A bench robot's tower turns on this foot. Its motor rides with the tower and walks round a fixed toothed wheel. Heights count from the mounting face, radii from the turning axis.

- Bench: M5 bolts at radius 168 mm, 15° either side of 0, 90, 180 and 270°, each through a 6 mm spacer or a riser's lug 6 mm high.
- Bearing: inner ring of 55 mm bore, underside at 17 mm, eight M5 threads at radius 32.5 mm. Its seal starts at 80 mm diameter. The outer ring, 120 mm across and with its underside at 17 mm too, turns with the tower.
- Wheel: 132 mm bore, 171 mm outside, underside at 17 mm, held from above by four M4 screws at radius 75 mm, at 0, 90, 180 and 270°.
- Motor pulley and shaft: sweep out to radius 142 mm and down to 14.5 mm. Belt and pulley must be within reach from below.
- Centre: a 20 mm post from 6 mm up, inside a 42 mm slip ring. Two M3 screws hold the post from below, at 0 and 180°; two more, at 90 and 270°, run up through it into a plate nest on top. All four are at radius 6 mm.
- A 63 x 25 mm socket plate at the rim, 15 mm up, with two M3 screws 53 mm apart; four wires run to the centre.
- The tower's underside is at 30 mm. At most 400 mm across.
- Tilt when the lift hits its buffers: 500 N x 0.32 m + 420 N x 0.13 m = 215 N m.
- Wiped with ethanol. 200 a year.

Bearing and wheel must share one axis, or the belt's tension would vary as the tower turns. I mill the base from 32 mm plate of 6061-T6 and cut both seats in one set-up, each with a spigot 2 mm high. It is painted, and the paint must withstand ethanol. Seats, spigots, the post's hole and threads are masked, as the bearing's spigot has only 0.025 mm of play a side.

The well has a radius of 153.5 mm, 11 mm beyond the pulley's sweep. The bench bolts therefore sit outside it, in rim pockets open to the top, on shelves 5 mm thick above the riser's lugs. At 215 N m the most loaded bolt sees 2 x 215 / (8 x 0.168) = 320 N. The pads make it 356 mm across.

The wires cannot cross the wheel itself, as the belt runs round it. They lie in a duct 8 mm wide that passes under wheel and bearing and leaves 4 mm of floor. A 48 mm window in the floor gives access to pulley and belt. Corners in the pockets have a radius of 5.5 mm, so a 10 mm cutter can go round them.

The part in CadQuery (millimetres):

```python
"""Base."""

from math import asin, acos, atan2, cos, degrees, hypot, radians, sin
import cadquery as cq

BASE_R, BASE_H = 176, 29
PAD_R, PAD_W, RIM_CORNER = 178, 50, 0.5
POCKET_R, POCKET_Z, POCKET_FROM, POCKET_TO, ARCH_H, ARCH_TO = 158, 11, 8, 33, 6, 30
BOLT_R, BOLT_ANGLE = 168, 15
WELL_R, FLOOR_Z, SEAT_Z, DUCT_W, DUCT_Z = 153.5, 8, 17, 8, 4
SOCKET_ANGLE, SOCKET_R, SOCKET_Z = 45, 172, 15
MAIN_BORE = 55
POST_D = 20
POST_Z = 6
TOWER_MOTOR = (82, 98)
BASE_WHEEL_BORE = 132
CUTTER_R = 5.5
CLEARANCE = {3: 3.4, 5: 5.5}


def polar(r, angle):
    return r * cos(radians(angle)), r * sin(radians(angle))


def around(r, n, start=0):
    return [polar(r, start + 360 * k / n) for k in range(n)]


def disc(d, z0, z1, spots=((0, 0),)):
    return cq.Workplane("XY", origin=(0, 0, z0)).pushPoints(spots).circle(d / 2).extrude(z1 - z0)


def block(x0, x1, y0, y1, z0, z1):
    return cq.Workplane("XY", origin=(x0, y0, z0)).box(x1 - x0, y1 - y0, z1 - z0, centered=False)


def sector(r, a0, a1, corner, z0, z1):
    """What lies outside the radius r between two angles."""
    return (
        cq.Workplane("XY", origin=(0, 0, z0))
        .polyline([(0, 0), polar(2 * BASE_R, a0), polar(2 * BASE_R, a1)])
        .close()
        .extrude(z1 - z0)
        .cut(disc(2 * r, z0 - 1, z1 + 1))
        .edges("|Z")
        .filter(lambda e: hypot(e.Center().x, e.Center().y) < r + 1)
        .fillet(corner)
    )


def at_corner(p):
    """Whether a point lies on an upright corner of the rim: at a pad, a pocket or an arch."""
    off_pad = 45 - abs(degrees(atan2(p.y, p.x)) % 90 - 45)
    return hypot(p.x, p.y) > BASE_R - 0.1 and any(abs(off_pad - angle) < 0.001 for angle in (POCKET_FROM, POCKET_TO, ARCH_TO))


# the cutter rounds the pads' roots
pad_end = degrees(asin(PAD_W / 2 / PAD_R))
cutter_at = BASE_R + CUTTER_R
root_end = pad_end + degrees(acos((PAD_R**2 + cutter_at**2 - CUTTER_R**2) / (2 * PAD_R * cutter_at)))
rim = cq.Workplane("XY").moveTo(*polar(PAD_R, -pad_end))
for pad in range(0, 360, 90):
    rim = (
        rim.threePointArc(polar(PAD_R, pad), polar(PAD_R, pad + pad_end))
        .radiusArc(polar(BASE_R, pad + root_end), CUTTER_R)
        .threePointArc(polar(BASE_R, pad + 45), polar(BASE_R, pad + 90 - root_end))
        .radiusArc(polar(PAD_R, pad + 90 - pad_end), CUTTER_R)
    )
base = rim.close().extrude(BASE_H)

for pad in range(0, 360, 90):
    for s in (1, -1):
        base = base.cut(sector(POCKET_R, *sorted((pad + s * POCKET_FROM, pad + s * POCKET_TO)), 5.5, POCKET_Z, BASE_H))
        base = base.cut(sector(POCKET_R, *sorted((pad + s * POCKET_FROM, pad + s * ARCH_TO)), 5.5, 0, ARCH_H))
        # M5 bolts to the bench, each through a 6 mm spacer or a riser's lug under the shelf
        base = base.cut(disc(CLEARANCE[5], 0, POCKET_Z, [polar(BOLT_R, pad + s * BOLT_ANGLE)]))
base = base.edges("|Z").filter(lambda e: at_corner(e.Center())).fillet(RIM_CORNER)

base = (
    base.cut(disc(2 * WELL_R, FLOOR_Z, BASE_H))
    .union(disc(178, FLOOR_Z, SEAT_Z))  # seat and spigot of the wheel
    .union(disc(BASE_WHEEL_BORE - 0.15, SEAT_Z, SEAT_Z + 2))
    .cut(disc(126, FLOOR_Z, BASE_H))
    .union(disc(78, FLOOR_Z, SEAT_Z))  # seat and spigot of the bearing's inner ring
    .union(disc(MAIN_BORE - 0.05, SEAT_Z, SEAT_Z + 2))
    .cut(disc(48, FLOOR_Z, BASE_H))
    .cut(disc(POST_D, POST_Z, FLOOR_Z))  # it centres the post
    .cut(disc(48, 0, FLOOR_Z, [(-hypot(*TOWER_MOTOR), 0)]))  # window for fitting and tensioning the belt
)

duct = (
    block(12, PAD_R, -DUCT_W / 2, DUCT_W / 2, DUCT_Z, BASE_H)
    .edges("|Z and <X")
    .fillet(3.5)
    .union(block(WELL_R - 12, PAD_R, -21, 21, DUCT_Z, BASE_H).edges("|Z and <X").fillet(5.5))
)
base = base.cut(duct.rotate((0, 0, 0), (0, 0, 1), SOCKET_ANGLE))

socket = cq.Plane(
    origin=(*polar(SOCKET_R, SOCKET_ANGLE), SOCKET_Z),
    xDir=(*polar(1, SOCKET_ANGLE + 90), 0),
    normal=(*polar(1, SOCKET_ANGLE), 0),
)
plate_screws = [(26.5, 0), (-26.5, 0)]
base = (
    base.cut(cq.Workplane(socket).rect(90, 40).extrude(10))
    .cut(cq.Workplane(socket).pushPoints(plate_screws).circle(3 / 2).extrude(-7.5))
    .cut(cq.Workplane(socket).pushPoints(plate_screws).circle(2.5 / 2).extrude(-9))
)

# Post screws
base = base.cut(disc(CLEARANCE[3], POST_Z - 2.5, POST_Z, around(6, 2)))
base = base.cut(disc(6, 0, POST_Z - 2.5, around(6, 2)))

# Nest screws: their heads pass the base and bear on the post
base = base.cut(disc(6.2, 0, POST_Z, around(6, 2, 90)))

# Inner ring screws
base = base.cut(disc(CLEARANCE[5], SEAT_Z - 11, SEAT_Z, around(32.5, 8, 22.5)))
base = base.cut(disc(9, 0, SEAT_Z - 11, around(32.5, 8, 22.5)))

# Base wheel screws
base = base.cut(disc(4, SEAT_Z - 7.9, SEAT_Z, around(75, 4)))
base = base.cut(disc(3.3, SEAT_Z - 10, SEAT_Z, around(75, 4)))

result = base
```
